Tells auxiliary contacts that a switch is ON: it rises 3 mm in the last part of the handle's 90° turn. 20,000 a year, indoors, no greasing. Sizes in mm from the handle socket's axis.

- Depth: 2.5 between a steel plate behind and the case's front wall.
- Case: ribs 18 apart, from 24 to 26.5 up; side walls 32 apart, rounded by 1 into the front wall, which there stands 0.26 further back; upper ribs from 53.5 up.
- Socket: a flange of radius 9.9 and two opposite lobes, each with a nose of radius 2.7 centred at radius 12.3. The left one swings from 45° below the horizontal to 45° above it at ON; the right one starts 45° above.
- Contact levers: come through openings in the front wall, 3.4 wide, centred 7.7 and 12.5 to each side, 33 to 43.6 up.
- Return spring: 3.5 across, on the centre line, from 45.5 up to the roof at 55.5. It presses with 2 N, at ON 3.5 N. The front wall leaves room for it: a groove 3.9 wide and 1.3 deep from 45 up, which opens into a hollow from 48 up.

A flat plate suits a gap of 2.5 mm, so the slide is 2 mm thick throughout. Acetal runs dry on steel and zinc, and the flat shape comes from a simple mould without slides.

- **Toe:** its underside is 8.1 mm up on the left. The lobe's top reaches it at 12.3 x sin 26° + 2.7 mm, so the lift fills the last 19° of the turn. At ON that top stands at 11.4 mm, which gives 3.3 mm at the toe: the 3 mm, and 0.3 mm for what a tilt takes from the outer right lever.
- **Right foot:** cut away to 11.9 mm up, 0.5 mm above the other lobe at OFF.
- **Stem:** 17.6 mm wide, guided between the ribs with 0.2 mm a side.
- **Head:** 31.6 mm wide, 0.2 mm from each side wall, with the front edges of its sides bevelled 0.8 mm to clear the case's rounded corners. Two side notches, 10 mm high, lie behind the front wall's openings and take the levers. The lobe lifts about 9 mm left of the spring, so the slide can tilt until the head's top corner meets the side wall: (0.2 + 0.2) / 28, or 0.8°. This takes 0.3 mm at most from the outer right lever, 21 mm from the lobe's top, and the lower toe makes it up: the levers rise 3.0 to 3.4 mm. A head 30.2 mm wide, without bevels, would have 0.55 mm to go to the case's rounding and could tilt 1.5°, which would cost that lever 0.6 mm.
- **Top:** at 49.7 mm, so 0.5 mm stays free below the upper ribs at ON, 0.4 mm at the left end if it tilts. A notch 3.9 mm wide and 4.2 mm deep keeps the spring upright.

The part in build123d (millimetres):

```python
"""Auxiliary slide. A spring holds it on the socket, whose lobe lifts its toe. Its two notches lie behind the slots in the case and take the levers
of auxiliary contacts, which so make after the main contacts and break before them."""

from math import radians, sin
from build123d import *

WALL = 2.5
CASE_TOP = 58
FLANGE_D = 20
TURN = 90
LOBE_R, LOBE_NOSE = 12.3, 2.7  # the socket's two lobes; the left one lifts the slide as the main contacts shut
AUX_T, AUX_W, AUX_STEM, AUX_FOOT, AUX_RISE = 2, 31.6, 17.6, FLANGE_D / 2, 3  # the wide head keeps the slide from tilting far
AUX_TILT = 0.3  # a tilt takes so much from the outer right lever; the toe adds it to the rise, out of the headroom
AUX_BEVEL = 0.8
AUX_COIL_D = 3.5
AUX_SPRING_L = 10
AUX_SEAT, AUX_HEADROOM, AUX_NOTCH_YS = CASE_TOP - WALL - AUX_SPRING_L, 0.8, (33.5, 43.5)
RIB_YS = 24, CASE_TOP - WALL - 2


def span(x0, x1, y0, y1, mode=Mode.ADD):
    """A rectangle between four sizes."""
    Polygon((x0, y0), (x1, y0), (x1, y1), (x0, y1), align=None, mode=mode)


top, crest = RIB_YS[1] - AUX_RISE - AUX_HEADROOM, LOBE_R * sin(radians(TURN / 2)) + LOBE_NOSE
with BuildPart() as slide:
    with BuildSketch():
        span(-AUX_STEM / 2, AUX_STEM / 2, AUX_FOOT, RIB_YS[0] + WALL + 1)
        span(-LOBE_R - 1, -6, crest - AUX_RISE - AUX_TILT, AUX_FOOT + 6)
        span(5, AUX_STEM, 0, crest + 0.5, Mode.SUBTRACT)
        span(-AUX_W / 2, AUX_W / 2, RIB_YS[0] + WALL + 0.1, top)
        for side in (1, -1):
            span(*sorted((side * 5.5, side * AUX_W)), *AUX_NOTCH_YS, Mode.SUBTRACT)
        fillet(vertices(), 0.6)
        span(-AUX_COIL_D / 2 - 0.2, AUX_COIL_D / 2 + 0.2, AUX_SEAT, top, Mode.SUBTRACT)
    extrude(amount=AUX_T)
    with BuildSketch(Plane.XZ):  # bevels of the head's sides, clear of the case's rounded corners
        with Locations((AUX_W / 2, AUX_T), (-AUX_W / 2, AUX_T)):
            Rectangle(AUX_BEVEL * 2**0.5, AUX_BEVEL * 2**0.5, rotation=45)
    extrude(amount=CASE_TOP, both=True, mode=Mode.SUBTRACT)

result = slide.part
```
